Background: a laser welding head hangs from a robot's tool flange by a bracket, of which this is the middle piece. Datum: the beam's axis and the flange's face; y runs back toward the flange's axis, 25 mm behind the beam.
- Above: a disc, 68 mm across on the flange's axis, with its underside at 22 mm down. It has M6 threads at x ±12, y 10, and 6 mm pin holes at x ±12, y 0. One M6 screw head stands 6 mm out of it at x 0, y 0.
- At the side: a 10 mm plate on the plane x −22, with M6 threads at y −24 and −48, 54 mm down, and 6 mm pin holes at y −4, 68 mm down, and y −34, 36 mm down.
- Below: the head starts 80 mm down.
- This piece goes on the disc first; plate and head follow from the side.
- A 150 N knock at the nozzle, 381 mm down, must not shift the tool point.

The knock sets the fastening: 150 N on 359 mm is 54 N m at the disc. Over the short side, 9 mm from screws to edge, each of the two M6 screws sees 3 kN, which its preload covers. Pins in both joints then keep the position, also after a refit.

The block is milled from 6061-T6, 44 mm wide, as one outline with drilled holes. It ends 78 mm down, 2 mm above the head.

The upright screws sit in 11 mm bores that reach 28 mm up from below, so ordinary 40 mm screws do and 28 mm of metal is clamped. The level screws cross the full width and sink 4 mm. A 7 mm deep pocket clears the disc's screw head. The front rises as a nose before the disc, with its corners rounded to 8.2 mm because people work beside it. For the same reason the outline's edges have a 1 mm chamfer on both sides. With one at x 22 alone, the nose would have a sharp edge lying bare at x −22, as it rises 22 mm above the plate's top.

The model, in FreeCAD:

```python
"""Head block."""

import FreeCAD as App
import Part
from FreeCAD import Vector

REAMED = 0.3  # what a reamer takes off the diameter
ISO_CIRCLE = 25
HEAD_OFFSET = (0, -25)
HEAD_W = 44
ADAPTER_R, ADAPTER_T = 34, 22
BLOCK_FRONT = -58
BLOCK_BACK = 19
BLOCK_TOP = -8
BLOCK_Z = -78
BLOCK_NOSE_Z = (-37, -62)
BLOCK_SCREW_Z, BLOCK_SCREW_SINK = -50, 4  # where the heads of its upright screws sit, and how deep those of the level ones
UP = Vector(0, 0, 1)
TO_X = Vector(1, 0, 0)
CLEARANCE = {2: 2.4, 2.5: 2.9, 3: 3.4, 4: 4.5, 5: 5.5, 6: 6.6, 8: 9, 10: 11, 12: 13.5}


def flat_holes(places, direction, d, depth):
    """Each place lies in a hole's mouth, with the direction into the metal."""
    return [Part.makeCylinder(d / 2, depth + 0.1, place - direction * 0.1, direction) for place in places]


def reamed_holes(places, direction, d, depth):
    pilot, sized = d - REAMED, depth - 0.5
    holes = []
    for place in places:
        bore = Part.makeCylinder(d / 2, sized + 0.1, place - direction * 0.1, direction)
        run_out = Part.makeCylinder(pilot / 2, depth - sized, place + direction * sized, direction)
        tip = Part.makeCone(pilot / 2, 0, 0.3 * pilot, place + direction * depth, direction)
        holes.append(bore.multiFuse([run_out, tip]))
    return holes


def block_top_places(z):
    return [Vector(x, 10, z) for x in (-12, 12)]


def block_side_places(x):
    return [Vector(x, y, -54) for y in (-48, -24)]


def block_top_dowels():
    """A dowel and a diamond pin in each joint of the bracket keep the tool point through a knock or a refit"""
    return [Vector(x, 0, -ADAPTER_T) for x in (-12, 12)]


def block_side_dowels(x):
    return [Vector(x, y, z) for y, z in ((-4, -68), (-34, -36))]


def head_block_body():
    """Its nose rises in front of the adapter."""
    heel = -ADAPTER_R - HEAD_OFFSET[1] - 5
    outline = [(BLOCK_BACK, BLOCK_Z), (BLOCK_BACK, -ADAPTER_T), (heel, -ADAPTER_T), (heel - 12, BLOCK_TOP),
               (BLOCK_FRONT + 14, BLOCK_TOP), *((BLOCK_FRONT, z) for z in BLOCK_NOSE_Z), (BLOCK_FRONT + 12, BLOCK_Z)]
    points = [Vector(-HEAD_W / 2, y, z) for y, z in outline]
    body = Part.Face(Part.makePolygon(points + points[:1])).extrude(Vector(HEAD_W, 0, 0))
    corners = [e for e in body.Edges if abs(e.CenterOfMass.x) < 1e-4 and e.CenterOfMass.y < 0]
    return body.makeFillet(8.2, corners)


def head_block_holes():
    """The last is the room for the head of one of the adapter's screws."""
    upright, level = block_top_places(BLOCK_Z), block_side_places(HEAD_W / 2)
    return [*flat_holes(upright, UP, 11, BLOCK_SCREW_Z - BLOCK_Z),
            *flat_holes(upright, UP, CLEARANCE[6], -ADAPTER_T - BLOCK_Z + 1),
            *flat_holes(level, -TO_X, 11, BLOCK_SCREW_SINK),
            *flat_holes(level, -TO_X, CLEARANCE[6], HEAD_W + 1),
            *reamed_holes(block_top_dowels(), -UP, 6, 9),
            *reamed_holes(block_side_dowels(-HEAD_W / 2), TO_X, 6, 9),
            *flat_holes([Vector(-HEAD_OFFSET[0], -HEAD_OFFSET[1] - ISO_CIRCLE, -ADAPTER_T)], -UP, 11, 7)]


block = head_block_body()
rims = [e for e in block.Edges if abs(abs(e.CenterOfMass.x) - HEAD_W / 2) < 1e-4]
block = block.makeChamfer(1, rims)  # on both sides, as the nose stands bare above the side plate
for hole in head_block_holes():
    block = block.cut(hole)

result = block
Part.show(result)
```
